This plate closes the wiring end of a braking resistor's metal body. The opening is 45 × 96 mm with 0.5 mm corners. Along the middle 50 mm of each long wall a ledge stands 1.2 mm into the opening for the plate to rest on, and matching lips are staked over its front afterwards. Two ceramic bushes, 8 mm in diameter with 12 mm flanges behind the plate, pass through it 24 mm either side of centre on the long centreline; their fired size scatters by 1%. Cement behind the plate, keyed by the ledges, passes on up to 80 N outward when the wires are pulled. The end can reach 350 °C. Yearly need: 20,000.

A flat part with two holes suits a compound die, which blanks and pierces it in one stroke from 1.21 mm 5052 sheet. The blank is 44.4 × 95.4 mm, so it drops in with 0.3 mm a side. Centred, it overlaps the ledges by 0.9 mm, and pushed hard to one side it still has 0.6 mm on the other. Its 1 mm corners clear the opening's 0.5 mm ones.

The holes are 8.7 mm. That leaves 0.35 mm round each bush, far more than the 0.08 mm of firing scatter, and the flange still covers the hole's edge. They lie at least 17 mm inside the blank's edge, so the die has solid steel round them.

If the plate took all 80 N, spread evenly between the lips, the 39 mm of metal between the holes would see about 44 MPa, easy for cold sheet. Hot sheet is much softer, and there I rely on the keyed cement to share the load.

The model, in build123d:

```python
"""Lead plate."""

from build123d import *

WIDTH = 50
HEIGHT = 107
WALL = 2.5
GROOVE_DEPTH = 6
ROOM_W, ROOM_H = WIDTH - 2 * WALL, HEIGHT - GROOVE_DEPTH - 2 * WALL
PLATE_R = 1
PLATE_PLAY = 0.3
PLATE_W, PLATE_H = ROOM_W - 2 * PLATE_PLAY, ROOM_H - 2 * PLATE_PLAY
BUSH_SPACING = 48
PLATE_T = 1.21
BUSH_HOLE = 8.7
CORE_SPACING = 51
EAR_SWING = 30
CORE_AXES, BUSH_AXES = ([Rot(Z=turn) * Pos(Y=-spacing / 2) * Rot(Z=EAR_SWING) for turn in (180, 0)]  # upper, lower; only BUSH_AXES is used here, and its swing changes nothing on a round hole
                        for spacing in (CORE_SPACING, BUSH_SPACING))


def make_blind_plate():
    with BuildPart() as plate:
        with BuildSketch():
            RectangleRounded(PLATE_W, PLATE_H, PLATE_R)
        extrude(amount=PLATE_T)
    return plate.part


with BuildPart() as plate:
    add(make_blind_plate())
    with Locations(*BUSH_AXES):
        Hole(BUSH_HOLE / 2)

result = plate.part
```
